The last reducer of a robot's wrist is driven by a mitre gear, which needs a shaft to sit on. The reducer's hollow input carries that shaft, with no other bearing. Distances run from the point where the two gear axes meet, toward the reducer.

- Reducer input: end face at 48.5 mm, 27 mm across, with a 14 mm bore and six M3 threads on a 20.5 mm circle.
- Mitre gear: 10 mm bore with a 3 mm keyway, from 11 to 27 mm, clamped from its free end. A 2 mm spacer behind it sets the mesh.
- The gear runs in grease, which must not escape through the reducer's hollow bore.
- Peak torque 0.5 N m, speed up to 4,500 rpm.
- 300 a year.

The shaft has to run true with the input, because the gear's mesh depends on it and nothing supports its free end. It is therefore turned from C45 bar, with the spigot, flange and gear seat on one axis.

An 8 mm long spigot centres it in the 14 mm bore. The shaft is solid and the spigot carries an O-ring groove, so it also plugs the bore against grease.

The 27 mm flange, 4 mm thick, matches the input's end and has six 3.4 mm holes. Above it the shaft is 14 mm, which leaves 0.5 mm beside the M3 heads and ends in a shoulder at 29 mm for the spacer.

The 10 mm gear seat has a closed keyway. It ends at 11.5 mm, 0.5 mm inside the gear, so an M4 screw and washer clamp the gear itself. Allowing for the keyway, 0.5 N m gives about 5 MPa.

The part in CadQuery (millimetres):

```python
"""Stub shaft. Carries the J6 mitre gear, and shuts the reducer's bore. The gear axes meet at z = 0, and the reducer lies below, so the brief's distances are negative z."""

import cadquery as cq

FIT = 0.04
PITCH = {3: 0.5, 4: 0.7, 5: 0.8, 6: 1, 8: 1.25, 10: 1.5, 12: 1.75, 14: 2, 16: 2}
CLEAR = {3: 3.4, 4: 4.5, 5: 5.5, 6: 6.6, 8: 9, 10: 11, 12: 13.5, 14: 15.5, 16: 17.5}
GLAND_DEEP = 1.5
GLAND_WIDE = 2.7
KEY_3 = (3, 10, 1.8, 1.4)  # width, length, depth in the shaft, depth in the hub

# Hollow strain wave unit: z = 0 is the seat of the flange, the output looks up, the input down.
WAVE_OUT, WAVE_LENGTH, WAVE_BORE = 19, 52.5, 14
WAVE_IN_D, WAVE_IN_PCD = 27, 20.5
WAVE_LOW = WAVE_OUT + 1 - WAVE_LENGTH

NOSE_Z = -81
MITRE_BACK = 27
MITRE_FRONT = 11
MITRE_BORE = 10
STUB_T, STUB_SPIGOT_L, SHAFT_COLLAR, SPACER_T, MITRE_KEY_Z = 4, 8, 14, 2, -20.5

BEARINGS_HIGH = -MITRE_BACK - SPACER_T
SHAFT_END = -MITRE_FRONT - 0.5
STUB_SEAT = NOSE_Z - WAVE_LOW
STUB_GLAND_Z = STUB_SEAT - STUB_SPIGOT_L / 2

# The (radius, z) outline. Edges that stand out are chamfered.
lead = 0.3
low, flange_top = STUB_SEAT - STUB_SPIGOT_L, STUB_SEAT + STUB_T
spigot_r, flange_r = (WAVE_BORE - FIT) / 2, WAVE_IN_D / 2
collar_r, shaft_r = SHAFT_COLLAR / 2, (MITRE_BORE - FIT / 2) / 2
STUB_OUTSIDE = [
    (0, low),
    (spigot_r - lead, low),
    (spigot_r, low + lead),
    (spigot_r, STUB_SEAT),
    (flange_r - lead, STUB_SEAT),
    (flange_r, STUB_SEAT + lead),
    (flange_r, flange_top - lead),
    (flange_r - lead, flange_top),
    (collar_r, flange_top),
    (collar_r, BEARINGS_HIGH - lead),
    (collar_r - lead, BEARINGS_HIGH),
    (shaft_r, BEARINGS_HIGH),
    (shaft_r, SHAFT_END - lead),
    (shaft_r - lead, SHAFT_END),
    (0, SHAFT_END),
]
shaft = cq.Workplane("XZ").polyline(STUB_OUTSIDE).close().revolve(360, (0, 0, 0), (0, 1, 0))

# The groove of an O-ring on a spigot that goes into the reducer's bore.
gland = (
    cq.Workplane("XY", origin=(0, 0, STUB_GLAND_Z - GLAND_WIDE / 2))
    .circle(WAVE_BORE / 2 + 1)
    .circle(WAVE_BORE / 2 - GLAND_DEEP)
    .extrude(GLAND_WIDE)
)

# A closed keyway on the +x side of the shaft, its middle at MITRE_KEY_Z.
width, length, depth, _ = KEY_3
keyway = (
    cq.Workplane(cq.Plane((MITRE_BORE / 2 - depth, 0, MITRE_KEY_Z), (0, 0, 1), (1, 0, 0)))
    .slot2D(length, width)
    .extrude(width)
)

# Clearance holes through the flange
stub_holes = (
    cq.Workplane("XY", origin=(0, 0, STUB_SEAT))
    .polarArray(WAVE_IN_PCD / 2, 0, 360, 6)
    .circle(CLEAR[3] / 2)
    .extrude(STUB_T)
)

shaft = shaft.cut(gland).cut(keyway).cut(stub_holes)

# Blind thread for a screw that goes in by 9. The drill runs on past the tap.
thread_d = 4
thread_depth = 9 + 1.5 * PITCH[thread_d]
shaft = (
    shaft.faces(">Z").workplane(origin=(0, 0, SHAFT_END))
    .hole(thread_d, thread_depth)
    .faces(">Z").workplane(origin=(0, 0, SHAFT_END))
    .hole(thread_d - PITCH[thread_d], thread_depth + 2 * PITCH[thread_d])
)

result = shaft
```
